This cover closes a servo's gearbox, and the servo hangs in its frame by it. Datum: joint face, z up, x from mid-length.

Below is a case of 40.4 × 20 mm, whose inner rim, R8.67 about x = −10.5, reaches z = 1.5 and lines the cover up. At x = 0 the rim is notched on both sides, 4.1 mm wide and down to z = 0.25. Round the rim a 0.6 mm rubber cord, in a groove of the case out to R9.45, seals against the joint face. Four M2 screws rise at (±17.9, ±7.8) to z = 6.1. The frame's face is at z = 1.9 and needs Ø4.5 holes on 48.5 × 10. At x = 10.5 a 6 mm shaft runs in a 13 × 3.5 bearing from z = 9.3, with a 6 × 1 O-ring above it. Stay below z = 15 so that the arm can seat. A 0.2 mm label, R6.4 about x = −9.4, is glued on top and ends R11.7 from the shaft's axis. Flanged bushes hold two pins: Ø5 × 2.8 at x = 0, z = 9.35, and Ø4 × 1.2 at x = −8.6, z = 10.95. Gears: Ø17 at x = 10.5 up to z = 5.3, Ø14 at x = 0 up to 8.8; at x = −8.6 Ø13.8 up to 0.3, Ø9.2 up to 5.3 and Ø4.7 up to 10.4.

The bearing pushes with 350 N, the larger bush with 260 N across the case. Expect grease, splashes and −20 to 60 °C. 50,000 a year.

At this volume a moulding in PA6-GF30 gives the housing, bearing seats and mounting tabs in one piece. The tool parts at the underside of the tabs. Above it the outer walls have 1° of draft; the gear room has 0.5° and fits the rim at R8.7.

The Ø17 wheel leaves about 1 mm for the end wall, while the roof is 1.2 mm. The bearing is pressed into a seat 0.03 mm tight and stops under a ledge. Above it a Ø7.7 room squeezes the O-ring to about 0.85 mm.

The 260 N at the centre bush pushes toward the side walls, so two 1 mm webs run from its boss straight to them. The tabs are 2.5 mm thick, with a rib between the holes, and each hole opens to the end through a 2.8 mm slot. The screws form their own thread in tapered 1.7 mm pilots and hold over 5.7 mm, which saves four inserts.

The part in CadQuery (millimetres):

```python
"""Top cover."""

import math
import cadquery as cq

LENGTH = 40.4
WIDTH = 20
CORNER_R = 1
BOTTOM_H, MIDDLE_H = 2.4, 24.9
JOINT_Z = BOTTOM_H + MIDDLE_H
OUTPUT_X = 10.5
SCREW_X, SCREW_Y, SCREW_HOLE = 17.9, 7.8, 2.2
DRAFT = 1
INNER_DRAFT = 0.5
OVAL_R = 8.7
HOUSE_H, HOUSE_R, EDGE_R = 11.7, 0.7, 0.3
TAB_SPAN, TAB_LIFT, TAB_T, TAB_R = 54, 1.9, 2.5, 1.5
MOUNT_X, MOUNT_Y, MOUNT_D, MOUNT_SLOT = 24.25, 5, 4.5, 2.8  # standard servo mount, 48.5 x 10
RIB_W, RIB_H, RIB_L, RIB_R, RIB_SINK = 1.3, 2.9, 6.3, 0.5, 0.5
EJECTOR_X, EJECTOR_D, EJECTOR_DEPTH = 23.1, 4, 0.1
PLATEAU_X, PLATEAU_R, PLATEAU_H = -9.4, 7.8, 1.4
BOSS_R, STEP_R, STEP_H, SHAFT_HOLE, BLEND_R = 8, 5.7, 0.7, 6.3, 0.2
PLATEAU_TOP = HOUSE_H + PLATEAU_H
COVER_H = PLATEAU_TOP + 2 * STEP_H
LABEL_R, LABEL_BITE_R, LABEL_CORNER, LABEL_T, LABEL_PLAY = 6.4, 11.7, 0.8, 0.2, 0.15
ROOF, VAULT_R = 1.2, 6.7
WEB_X, CROSS_WEB_T, PILASTER_Y, PILASTER_LIFT = 1.6, 1, 7.9, 0.45  # two webs tie the centre pin's boss to the side walls
PILOT_D, PILOT_DEPTH = 1.7, 10.5
FIRST_WHEEL = dict(module=0.3, teeth=48, face=1)
FIRST_PINION = dict(module=0.3, teeth=12, face=2.2)
SECOND_PINION, THIRD_WHEEL = dict(module=0.4, teeth=9, face=5.1), dict(module=0.4, teeth=34, face=3)
THIRD_PINION, OUTPUT_WHEEL = dict(module=0.5, teeth=9, face=5), dict(module=0.5, teeth=33, face=4.5)


def centres(pinion, wheel):
    return pinion["module"] * (pinion["teeth"] + wheel["teeth"]) / 2


CENTRE_X = OUTPUT_X - centres(THIRD_PINION, OUTPUT_WHEEL)
SECOND_X = CENTRE_X - centres(SECOND_PINION, THIRD_WHEEL)
PRESS = 0.03
END_PLAY = 0.25
GEAR_GAP = 0.5
CENTRE_BUSH, SECOND_BUSH = dict(outside=5, length=2.8), dict(outside=4, length=1.2)  # in the top cover
FLANGE_T = 0.3
BUSH_ROOM = 0.1
LEAD_IN = 0.2
DECK_Z = 22.8
DECK_T = 1.8
SEAT_WALL = 1.1
SEAT_LEDGE = 0.9
SEAT_RELIEF = 0.2
DECK_TOP = DECK_Z + DECK_T
FIRST_Z = DECK_TOP + FLANGE_T
THIRD_Z = FIRST_Z + FIRST_WHEEL["face"] + FIRST_PINION["face"]
THIRD_WHEEL_Z = THIRD_Z + THIRD_PINION["face"]
TRAIN_TOP = THIRD_WHEEL_Z + THIRD_WHEEL["face"]
HAT_TOP = THIRD_WHEEL_Z - GEAR_GAP
CENTRE_BOSS_Z = TRAIN_TOP + END_PLAY + FLANGE_T
SECOND_BOSS_Z = HAT_TOP + SECOND_PINION["face"] + END_PLAY + FLANGE_T
UPPER = dict(outside=13, width=3.5)
UPPER_Z = TRAIN_TOP + GEAR_GAP
SEAT_TOP = UPPER_Z + UPPER["width"]
SEAL_ROOM_D = 7.7
SEAL_ROOM_H = 1.15
CORNERS = [(sx * SCREW_X, sy * SCREW_Y) for sx in (1, -1) for sy in (-1, 1)]


def level(z, x=0):
    return cq.Workplane("XY", origin=(x, 0, z))


def rounded(length, width, r):
    return cq.Sketch().rect(length, width).vertices().fillet(r)


def oval(r, z=0, left=-OUTPUT_X):
    """A slot from `left` to the output axis."""
    return level(z, (left + OUTPUT_X) / 2).slot2D(OUTPUT_X - left + 2 * r, 2 * r)


ceiling, vault = HOUSE_H - ROOF, PLATEAU_TOP - ROOF
centre_boss, second_boss, seat_floor = CENTRE_BOSS_Z - JOINT_Z, SECOND_BOSS_Z - JOINT_Z, SEAT_TOP - JOINT_Z
cover = (
    level(TAB_LIFT)
    .placeSketch(rounded(LENGTH, WIDTH, HOUSE_R))
    .extrude(HOUSE_H - TAB_LIFT, taper=DRAFT)
    .faces(">Z")
    .edges()
    .fillet(EDGE_R)
)
cover = cover.union(level(0).placeSketch(rounded(LENGTH, WIDTH, CORNER_R)).extrude(TAB_LIFT))

# Mounting tabs with open holes, a rib on each and the ejector's mark below
tabs = (
    level(TAB_LIFT)
    .placeSketch(rounded(TAB_SPAN, WIDTH, TAB_R))
    .extrude(TAB_T, taper=DRAFT)
    .faces(">Z")
    .edges()
    .fillet(BLEND_R)
)
holes = level(TAB_LIFT).rarray(2 * MOUNT_X, 2 * MOUNT_Y, 2, 2).circle(MOUNT_D / 2).extrude(TAB_T)
slots = level(TAB_LIFT).rarray(TAB_SPAN, 2 * MOUNT_Y, 2, 2).rect(MOUNT_D, MOUNT_SLOT).extrude(TAB_T)
cover = cover.union(tabs).cut(holes.union(slots))
tab_top = TAB_LIFT + TAB_T
cover = (
    cover.edges("%CIRCLE")
    .filter(lambda edge: abs(edge.Center().z - tab_top) < 0.001 and abs(edge.radius() - MOUNT_D / 2) < 0.01)
    .fillet(BLEND_R)
)

wall = LENGTH / 2 - (TAB_T + EDGE_R) * math.tan(math.radians(DRAFT))
bend = EDGE_R * (1 - math.sqrt(0.5))
blend = (
    cq.Workplane("XZ")
    .moveTo(wall - EDGE_R, tab_top - EDGE_R)
    .lineTo(wall + EDGE_R, tab_top - EDGE_R)
    .lineTo(wall + EDGE_R, tab_top)
    .threePointArc((wall + bend, tab_top + bend), (wall, tab_top + EDGE_R))
    .lineTo(wall - EDGE_R, tab_top + EDGE_R)
    .close()
    .extrude(WIDTH / 2 - HOUSE_R, both=True)
)
cover = cover.union(blend).union(blend.mirror("YZ"))

root = LENGTH / 2 - EDGE_R
toe, sunk = root + RIB_L, tab_top - RIB_SINK
rib = (
    cq.Workplane("XZ", origin=(0, RIB_W / 2, 0))
    .polyline([(root, TAB_LIFT + RIB_SINK), (toe, TAB_LIFT + RIB_SINK), (toe, sunk), (root, tab_top + RIB_H)])
    .close()
    .extrude(RIB_W)
    .edges("not (|X or |Y or |Z)")
    .fillet(RIB_R)
)
cover = cover.union(rib).union(rib.rotate((0, 0, 0), (0, 0, 1), 180))
cover = cover.cut(
    level(TAB_LIFT).pushPoints([(-EJECTOR_X, 0), (EJECTOR_X, 0)]).circle(EJECTOR_D / 2).extrude(EJECTOR_DEPTH)
)

# Plateau, the two round steps and the label's recess
cover = cover.union(oval(PLATEAU_R, HOUSE_H, PLATEAU_X).extrude(PLATEAU_H))
cover = cover.faces(">Z").edges().fillet(EDGE_R)
for r, top in ((BOSS_R, PLATEAU_TOP + STEP_H), (STEP_R, COVER_H)):
    cover = cover.union(level(HOUSE_H, OUTPUT_X).circle(r).extrude(top - HOUSE_H))
    cover = cover.faces(">Z").edges().fillet(BLEND_R)
house_top = cover.faces("|Z").filter(lambda face: abs(face.Center().z - HOUSE_H) < 0.001).val()
cover = cover.newObject(house_top.innerWires()[0].Edges()).fillet(EDGE_R)
label_z = PLATEAU_TOP - LABEL_T / 2
label = (
    oval(LABEL_R + LABEL_PLAY, label_z, PLATEAU_X)
    .extrude(LABEL_T / 2)
    .cut(level(label_z, OUTPUT_X).circle(LABEL_BITE_R - LABEL_PLAY).extrude(LABEL_T / 2))
    .edges("|Z")
    .edges(">X")
    .fillet(LABEL_CORNER + LABEL_PLAY)
)
cover = cover.cut(label)

# Gear room, with a boss for the bearing and one for each pin bush
cover = cover.cut(oval(OVAL_R).extrude(ceiling, taper=INNER_DRAFT))
cover = cover.newObject(cover.faces("<Z").val().innerWires()[0].Edges()).chamfer(0.1)
cover = cover.cut(oval(VAULT_R, ceiling, PLATEAU_X).extrude(vault - ceiling))
bosses = (
    cq.Sketch()
    .push([(OUTPUT_X, 0)])
    .circle(UPPER["outside"] / 2 + SEAT_WALL)
    .rect(CROSS_WEB_T, 2 * OVAL_R)
    .reset()
    .push([(CENTRE_X, 0)])
    .circle(CENTRE_BUSH["outside"] / 2 + SEAT_WALL)
    .reset()
    .push([(CENTRE_X - WEB_X, 0), (CENTRE_X + WEB_X, 0)])
    .rect(CROSS_WEB_T, 2 * OVAL_R)
    .reset()
    .clean()
)
cover = cover.union(level(centre_boss).placeSketch(bosses).extrude(ceiling - centre_boss))
cover = cover.union(
    level(centre_boss)
    .placeSketch(bosses)
    .extrude(vault - centre_boss)
    .intersect(oval(VAULT_R + 0.5, centre_boss).extrude(vault - centre_boss))
)
cover = cover.union(
    level(second_boss)
    .moveTo(SECOND_X, 0)
    .circle(SECOND_BUSH["outside"] / 2 + SEAT_WALL)
    .extrude(vault - second_boss)
    .moveTo((SECOND_X + CENTRE_X) / 2, 0)
    .rect(CENTRE_X - SECOND_X, SEAT_WALL)
    .extrude(vault - second_boss)
)

# The centre webs run down the side walls and key into the notches of the case's inner rim
pilaster_h = centre_boss - PILASTER_LIFT
pilaster_w, pilaster_d = CROSS_WEB_T - 0.2, OVAL_R + 0.3 - PILASTER_Y
spread = 2 * pilaster_h * math.tan(math.radians(INNER_DRAFT))
pilaster = (
    level(PILASTER_LIFT)
    .rect(pilaster_w, pilaster_d)
    .workplane(offset=pilaster_h)
    .rect(pilaster_w + spread, pilaster_d + spread)
    .loft(ruled=True)
)
for x in (CENTRE_X - WEB_X, CENTRE_X + WEB_X):
    for side in (-1, 1):
        cover = cover.union(pilaster.translate((x, side * (PILASTER_Y + OVAL_R + 0.3) / 2, 0)))

# Seats of the upper bearing, the shaft seal and the bushes
seat_r, relief_r, seal_r = (UPPER["outside"] - PRESS) / 2, UPPER["outside"] / 2 - 2 * SEAT_LEDGE, SEAL_ROOM_D / 2
seats = (
    cq.Workplane("XZ", origin=(OUTPUT_X, 0, 0))
    .polyline(
        [
            (0, centre_boss),
            (UPPER["outside"] / 2 + LEAD_IN, centre_boss),
            (seat_r, centre_boss + 0.3),
            (seat_r, seat_floor),
            (relief_r, seat_floor),
            (relief_r, seat_floor + SEAT_RELIEF),
            (seal_r + 0.3 / 2, seat_floor + SEAT_RELIEF),
            (seal_r, seat_floor + 2 * SEAT_RELIEF),
            (seal_r, seat_floor + SEAL_ROOM_H),
            (SHAFT_HOLE / 2, seat_floor + SEAL_ROOM_H),
            (SHAFT_HOLE / 2, COVER_H + 1),
            (0, COVER_H + 1),
        ]
    )
    .close()
    .revolve(360, (0, 0, 0), (0, 1, 0))
)
cover = cover.cut(seats)
for x, face, size in ((CENTRE_X, centre_boss, CENTRE_BUSH), (SECOND_X, second_boss, SECOND_BUSH)):
    cover = cover.cut(level(face, x).circle(size["outside"] / 2).extrude(size["length"] + BUSH_ROOM))
pilot_end_r = PILOT_D / 2 - PILOT_DEPTH * math.tan(math.radians(INNER_DRAFT))
for x, y in CORNERS:
    corner = cq.Vector(x, y, 0)
    cover = cover.cut(cq.Workplane(obj=cq.Solid.makeCone(PILOT_D / 2, pilot_end_r, PILOT_DEPTH, corner)))
    cover = cover.cut(cq.Workplane(obj=cq.Solid.makeCone(SCREW_HOLE / 2, PILOT_D / 2 - 0.05, 0.4, corner)))

result = cover
```
